Behind a switchgear cradle's moulded rear wall, each pole has two copper bars, one above the other. Two of these parts close round both bars from left and right, and hold and insulate them. Datum: the wall's back face, at the middle between a pole's bars.

- Bars: 60 mm wide, 20 mm thick, at heights ±56. Each edge has a notch 12.1 mm long, centred 22 mm behind the wall and 7.2 mm deep, with 4.2 mm corner radii.
- Round each bar, spring contacts 59 mm wide and 54 mm high stand 14 mm out of the wall.
- The wall has M6 inserts 24 mm to each side, at heights 0 and ±102.
- Room: poles at 95 mm pitch, ribs at heights ±118, busbar bolts' washers from 44 mm behind the wall.
- 690 V, 8 kV impulse. A fault's 176 kA peak forces the bars apart with 6.4 kN (2 x 10⁻⁷ x 176,000² / 0.112 m x 0.116 m).
- 18,000 a year.

Notched bars cannot be pushed through a closed support, so the support is split down the middle of the pole. The half is the same above and below its centre. Turned by 180° it becomes its own counterpart, and one mould makes all 18,000 a year.

It is compression-moulded in BMC, a glass-filled thermoset that insulates and does not soften on hot copper.

Between 16 and 27.6 mm behind the wall, an 11.6 mm key reaches 2.6 mm into each bar's notch and fixes the bar lengthwise. It has 0.5 mm of play there, because a thickness moulded across the parting varies by about ±0.2 mm. A 12 mm key would have only 0.1 mm, and many halves would not go on. In front of the key, a room 16 mm deep clears the spring contacts.

In a fault each half takes 3.2 kN from a bar, and is to be tested under this. The 116 mm bar ends 108 mm behind the wall, so the force's middle lies 50 mm behind it, past the slot, which holds the bar from 16 to 40 mm behind the wall. So the bar levers on the back edge of the slot with 3.2 kN x (50 - 16) / (40 - 16) = 4.5 kN. With a 15 mm high hollow beyond the bar, like the one on its other side, a 5 mm wall would take this 18 mm above the hollow's floor. 4,500 N x 18 mm / (37 x 5.5² / 6 mm³) is about 430 MPa, less what the ends of the wall take; BMC breaks at about 100 MPa. Ribs in such a hollow would only press on the next wall, which would stand 33 mm free over the end hollow. So the half is solid beyond each bar, with a block 24 mm thick and 24 mm deep over the 37 mm span: 4,500 N x 37 mm / 4 / (24 x 24² / 6 mm³) is about 18 MPa. The block cures slowest and sets the moulding time. The test must also show that the 15 mm neck beside each bar, with the screws, holds the 4.5 kN.

The half is 46 mm wide, 230 mm high and 40 mm deep. Solid, it would cure slowly and unevenly, so it is cored from behind. The outer walls are 4.2 mm at the back edge and 5 mm at the deepest floor. Three of the hollows go down to a 7 mm floor, where M6 screws hold the half to the wall.

CAD program (CadQuery, mm):

```python
"""Base half."""

import cadquery as cq

SIDES = (-1, 1)
DRAFT, LEAST_DRAFT = 1, 0.5
CLEAR = {3: 3.4, 4: 4.5, 5: 5.5, 6: 6.6, 8: 9, 10: 11}  # clearance holes
BAR_W = 60
BAR_T = 20
ROW_PITCH = 112
SHROUD_SIZE = (73, 66)
BASE_DEPTH, BASE_W, BASE_H, BASE_FLOOR, BASE_KEY = 40, 46, 230, 7, (16, 27.6)  # the key has 0.5 of play in the bar's notch
BASE_SCREWS = [(24, -102), (24, 0), (24, 102)]  # from the middle of a pole
BAR_NOTCH = 3


def rounded(wide, high, r):
    return cq.Sketch().rect(wide, high).vertices().fillet(r)


def row(count, pitch):
    return [(k - (count - 1) / 2) * pitch for k in range(count)]


def make_base_half():
    rows, wall = row(2, ROW_PITCH), 4.5
    back = cq.Workplane("ZX")  # looks along +Y, local x is Z and local y is X
    front = cq.Workplane("XZ", origin=(0, BASE_DEPTH, 0))  # looks along -Y

    part = (
        back.pushPoints([(0, BASE_W / 2)])
        .placeSketch(rounded(BASE_H, BASE_W, 2))
        .extrude(BASE_DEPTH, taper=LEAST_DRAFT)
    )
    spans = ((-BASE_H / 2 + wall, rows[0] - 35), (rows[0] + 35, rows[1] - 35), (rows[1] + 35, BASE_H / 2 - wall))

    # rooms of the spring contacts
    part = part.cut(
        back.pushPoints([(z, 0) for z in rows])
        .placeSketch(rounded(60, SHROUD_SIZE[0], 2))
        .extrude(BASE_KEY[0], taper=DRAFT)
    )
    # hollows beside the bars, only toward the middle: a fault presses the bars on the solid beyond them
    part = part.cut(
        front.pushPoints([(BASE_W / 2, side * (ROW_PITCH / 2 - 23)) for side in SIDES])
        .placeSketch(rounded(BASE_W - 2 * wall, 15, 3))
        .extrude(BASE_DEPTH - BASE_KEY[0] - 6, taper=DRAFT)
    )
    for low, high in spans:
        part = part.cut(
            front.pushPoints([(BASE_W / 2, (low + high) / 2)])
            .placeSketch(rounded(BASE_W - 2 * wall, high - low, 3))
            .extrude(BASE_DEPTH - BASE_FLOOR, taper=DRAFT)
        )

    bars = front.pushPoints([(0, z) for z in rows])
    part = part.cut(
        bars.rect(BAR_W - 2 * BAR_NOTCH + 1, BAR_T + 0.9).extrude(BASE_DEPTH, taper=LEAST_DRAFT)
    )
    # leaves a key for the bar's notch
    part = part.cut(
        bars.rect(BAR_W + 1, BAR_T + 0.9).extrude(BASE_DEPTH - BASE_KEY[1], taper=LEAST_DRAFT)
    )

    return part.cut(
        back.pushPoints([(z, x) for x, z in BASE_SCREWS])
        .circle((CLEAR[6] + 0.3) / 2)
        .extrude(BASE_FLOOR, taper=DRAFT)
    )


result = make_base_half()
```
